A soft lumbar pad must come off a metal back frame for washing, and go back on without tools. One of these pieces sits on each of two flat metal bars and holds the pad.

- Datum: the lower inner corner of the bar's face. The face is 18 mm wide and 85 mm tall, painted and flat.
- Its lower outer corner is cut off at a slant, from 13 mm out at the bottom to 7.5 mm up the outer edge.
- The pad's back is loop-faced cloth, and covers all but the bar's lower outer corner.
- Load: only the pad's own weight and the pull of taking it off. The carried load draws the frame away from the pad.
- It must stay on the metal when the pad is peeled off, in sweat and damp.
- 4,000 a year.

The pad is already loop-faced, so self-adhesive hook tape on the bar is all it takes. The hooks let go before the glue does, because the pad is peeled from its edge while the tape stays flat on the metal.

The tape is 16 mm wide, which leaves 1 mm of bar on each side, so no edge of the tape overhangs and gets picked up. It starts 9.5 mm above the datum, 2 mm clear of the slanted corner, and runs 70 mm up, ending 5.5 mm short of the top. Each bar thus has 11 cm² of hooks, plenty for a pad that carries no payload.

At 2 mm thick it needs no shaping. It is cut square from the reel.

The model, in build123d:

```python
"""Lumbar tape. x runs up the bar and z toward the pad.

The origin is the middle of the tape's lower end, at half its thickness: 9 mm out from the datum at the bar's lower inner corner, 9.5 mm up, and 1 mm off the face.
A "shoe" is one of the two bars. The belt and the pouch are other pieces, and their lines don't shape the tape.
"""

import math
from build123d import *

PADDLE_DEPTH = 16
BACKING_T = 1.5
SHOE_X = (48, 66)
SHOE_T = 5.5
SHOE_R = 20
WEB_T = 1.5
CLOTH_T = 1
LAP_GAP = 0.1
EYE_R, EYE_DIVE = 2, 50  # a strap's loop round a bar, and how steeply it returns to the strap
BAR_IN = 1.3  # how far a bar reaches past the start of the loop's turn
BIND_T = 0.5
HEM = 15  # the folded end that keeps a tail from running out of its lock or buckle
TAPE_T = 2
LUMBAR_TAPE_W, LUMBAR_TAPE_L, LUMBAR_TAPE_H = 16, 70, 52  # width, length, and height of its lower end above the frame's foot, which is 42.5 below the datum; one on each bar
BELT_H, BELT_W, BELT_T = 85, 82, 2
BELT_BACK, BELT_TURN = 56, 25  # it runs straight so far out, and turns so far round the shoe
BELT_WAY = [(72.5, 90 - BELT_TURN, 70), (31, 50, 79), (22, 40, 79)]  # straight, bend, radius: from the shoe round to the front
BELT_GAP = 126  # between its front ends, which meet at a girth of 750
STIFFENER_T = 1.5
LOCK_BAR = 4
POUCH_X, POUCH_OUT, POUCH_BACK, POUCH_H, POUCH_R = (72, 169), 34, 22, 58, 1.5  # its ends, and how far its front and its back corner lie from the belt's front
POUCH_SEAM, POUCH_STEP = 18, (101, 11)  # it lies on so many degrees of the belt's last bend, then steps out, so that the buckle can run in under its nose


def sin(degrees):
    return math.sin(math.radians(degrees))


def cos(degrees):
    return math.cos(math.radians(degrees))


def tan(degrees):
    return math.tan(math.radians(degrees))


def rounded(corners, close=True):
    """A wire through corners (x, y, radius), each rounded."""
    points, edges, ends = [Vector(x, y) for x, y, _ in corners], [], []
    for k, (here, (_, _, radius)) in enumerate(zip(points, corners)):
        back, ahead = (points[k - 1] - here).normalized(), (points[(k + 1) % len(points)] - here).normalized()
        half = back.get_angle(ahead) / 2
        reach = radius / tan(half) if radius else 0
        ends.append((here + back * reach, here + (back + ahead).normalized() * (radius / sin(half) - radius) if radius else None, here + ahead * reach))
    for k, (first, middle, last) in enumerate(ends):
        if (k or close) and (first - ends[k - 1][2]).length > 1e-6:
            edges.append(Edge.make_line(ends[k - 1][2], first))
        if middle is not None:
            edges.append(Edge.make_three_point_arc(first, middle, last))
    return Wire(edges)


def looking_up(wire):
    face = Face(wire)
    return face if face.normal_at().Z > 0 else -face


def outline(corners):
    """A face, looking up, within rounded corners."""
    return looking_up(rounded(corners))


def frame(origin, along, normal):
    return Location(Plane(origin, x_dir=along, z_dir=normal))


class Route:
    """The way of a strip of cloth, in straights and bends. At each place x runs along the strip's middle and z is its normal; a positive bend turns toward z."""

    def __init__(self, start, thick, width):
        self.start, self.here, self.thick, self.width = start, start, thick, width
        self.length, self.moves, self.bends, self.flats, self.shape = 0, [], [], [], None

    def allowance(self, angle, radius):
        return math.radians(abs(angle)) * (radius + self.thick / 2)

    def through(self, angle, radius, skew):
        """From the start of a bend to its end; a skew bend is a piece of a helix."""
        centre = math.copysign(radius + self.thick / 2, angle)
        return Rot(Z=skew) * Pos(0, -self.allowance(angle, radius) * tan(skew), centre) * Rot(Y=-angle) * Pos(Z=-centre) * Rot(Z=-skew)

    def run(self, length):
        self.moves.append((length,))
        self.flats.append(self.here)
        self.here, self.length = self.here * Pos(X=length), self.length + length
        return self

    def bend(self, angle, radius, skew=0):
        self.moves.append((angle, radius, skew))
        self.bends.append((self.here, self.length, angle, radius, skew))
        self.here, self.length = self.here * self.through(angle, radius, skew), self.length + self.allowance(angle, radius) / cos(skew)
        return self

    def follow(self, way):
        for straight, *bend in way:
            self.run(straight).bend(*bend)
        return self

    def until(self, plane, after=Location()):
        """Runs straight until the strip's middle lies in the plane, or will do so after a further move."""
        return self.run((plane.origin - (self.here * after).position).dot(plane.z_dir) / Plane(self.here).x_dir.dot(plane.z_dir))

    def onto(self, plane, radius):
        """Runs straight, then bends so as to lie in the plane, facing its way."""
        now = Plane(self.here)
        x, y, z = (plane.z_dir.dot(v) for v in (now.x_dir, now.y_dir, now.z_dir))
        skew = round(math.degrees(math.atan(y / x)), 6)
        angle = math.degrees(math.atan2(-x * cos(skew) - y * sin(skew), z))
        return self.until(plane, self.through(angle, radius, skew)).bend(angle, radius, skew)

    def eye(self, bar, lap, way=1):
        """Turns back round a bar of that width, on the side of z or (way -1) the other, and laps onto itself."""
        onto = Plane(self.here * Pos(Z=way * (self.thick + LAP_GAP)) * Rot(Y=180))
        self.bend(way * 180, max(EYE_R, self.thick)).run(bar).bend(way * EYE_DIVE, self.thick)
        return self.onto(onto, self.thick).run(lap)

    def hem(self, way=-1):
        """Folds the end back and stitches it down."""
        return self.eye(LOCK_BAR - BAR_IN, HEM, way)

    def back_round(self, bend):
        """As a tail that lies on its own strap, runs back to one of the strap's bends and follows it."""
        place, _, angle, radius, skew = bend
        self.until(Plane(place * self.through(angle, radius, skew) * Rot(Z=skew) * Rot(Y=90)))
        return self.bend(-angle, radius - math.copysign(self.thick + LAP_GAP, angle), -skew)

    def turned(self):
        """The same strip from its other end, to be carried on past its start."""
        other = Route(self.here * Rot(Z=180), self.thick, self.width)
        for move in reversed(self.moves):
            other.run(*move) if len(move) == 1 else other.bend(*move)
        return other

    def layer(self, under, thick, width=None):
        """A further layer along the same way, whose nearer face lies so far from this one's middle."""
        off = under + math.copysign(thick / 2, under)
        other = Route(self.start * Pos(Z=off), thick, width or self.width)
        for move in self.moves:
            other.run(*move) if len(move) == 1 else other.bend(move[0], move[1] + (self.thick - thick) / 2 - math.copysign(1, move[0]) * off, move[2])
        return other

    def cut(self, corners):
        """Gives the strip an outline of its own in the flat."""
        self.shape = corners
        return self

    def nosed(self, first, last):
        """Rounds the strip's first and last end."""
        half = self.width / 2
        return self.cut([(0, -half, first), (self.length, -half, last), (self.length, half, last), (0, half, first)])

    def blank(self):
        """The corners (x, y, radius) of the flat blank."""
        return self.shape or [(x, y * self.width / 2, 0) for x, y in ((0, -1), (self.length, -1), (self.length, 1), (0, 1))]


def folded(route, side=1, grow=0, faces=None):
    """The flat blank folded along its route from the origin: each flat is extruded, each bend revolved or lofted. Side -1 gives its mirror image.
    The blank may be grown all round, and its two faces may lie at other heights over the route."""
    blank, home = outline(route.blank()), route.start.inverse()
    if grow:
        blank = Face(blank.outer_wire().offset_2d(grow))
    low, high = blank.bounding_box().min.Y - 0.1, blank.bounding_box().max.Y + 0.1
    under, over = faces or (-route.thick / 2, route.thick / 2)

    def crease(at, skew):
        return [Vector(at - y * tan(skew), y) for y in (low, high)]

    def section(place, at, skew):
        a, b = (v.center() for v in blank.intersect(Edge.make_line(*crease(at, skew))).vertices().sort_by(Axis.Y))
        return home * place * Pos(X=-at) * Face(Wire.make_polygon([end + Vector(0, 0, z) for end, z in ((a, under), (b, under), (b, over), (a, over))]))

    with BuildPart() as strip:
        behind = crease(-1, 0)
        for place, at, angle, radius, skew in [*route.bends, (route.here, route.length, 0, 0, 0)]:
            with BuildSketch(home * place * Pos(-at, 0, under)) as flat:
                add(blank)
                Polygon(behind[0], *crease(at + (not angle), skew), behind[1], align=None, mode=Mode.INTERSECT)
            extrude(flat.sketch, over - under)
            if angle:
                span, steps = route.allowance(angle, radius) / cos(skew), max(4, round(abs(angle) / 4), round(radius / 40))
                behind = crease(at + span, skew)
                first, last = section(place, at, skew), section(place * route.through(angle, radius, skew), at + span, skew)
                if skew or abs(first.area - last.area) > 1e-4:
                    loft([section(place * route.through(angle * k / steps, radius, skew), at + span * k / steps, skew) for k in range(steps + 1)])
                else:
                    centre = Plane(home * place * Pos(Z=math.copysign(radius + route.thick / 2, angle)))
                    revolve(first, Axis(centre.origin, centre.y_dir * -math.copysign(1, angle)), abs(angle))
    return strip.part if side > 0 else mirror(strip.part, Plane.XZ)


PADDLE_BOX = PADDLE_DEPTH + BACKING_T
BELT_INSIDE = PADDLE_BOX + BELT_T + STIFFENER_T
SHOE_REAR = BELT_INSIDE + BIND_T
SHOE_FRONT = SHOE_REAR + SHOE_T
FRONT_END = Plane.YZ.offset(BELT_GAP / 2)
BELT_MIDDLE = frame((0, PADDLE_BOX + BELT_T / 2, BELT_H), (1, 0, 0), (0, 1, 0))
BELT_ROUND = [(BELT_BACK, BELT_TURN, SHOE_R + BIND_T + STIFFENER_T), *BELT_WAY]
belt_side = Route(BELT_MIDDLE, BELT_T, BELT_W).follow(BELT_ROUND).until(FRONT_END)
lumbar_tape = Route(frame((sum(SHOE_X) / 2, SHOE_FRONT + TAPE_T / 2, LUMBAR_TAPE_H), (0, 0, 1), (0, 1, 0)), TAPE_T, LUMBAR_TAPE_W).run(LUMBAR_TAPE_L)
FRONT_Y = belt_side.here.position.Y
pouch = Route(belt_side.flats[3] * Pos(Z=-(BELT_T + CLOTH_T) / 2 - WEB_T) * Rot(X=180), CLOTH_T, POUCH_H).run(BELT_WAY[-1][0]).bend(-POUCH_SEAM, BELT_WAY[-1][2] + BELT_T + WEB_T)
for x, y, normal in ((POUCH_STEP[0], 0, (1, 0, 0)), (0, POUCH_STEP[1], (0, 1, 0)), (POUCH_X[0], 0, (1, 0, 0)), (0, POUCH_OUT, (0, -1, 0)), (POUCH_X[1], 0, (-1, 0, 0)), (0, -POUCH_BACK, (0, 1, 0))):
    pouch.onto(Plane((x, FRONT_Y + y, 0), z_dir=normal), POUCH_R)
pouch.onto(Plane(pouch.start * Pos(Z=CLOTH_T + LAP_GAP)), POUCH_R).run(HEM)

result = folded(lumbar_tape)
```
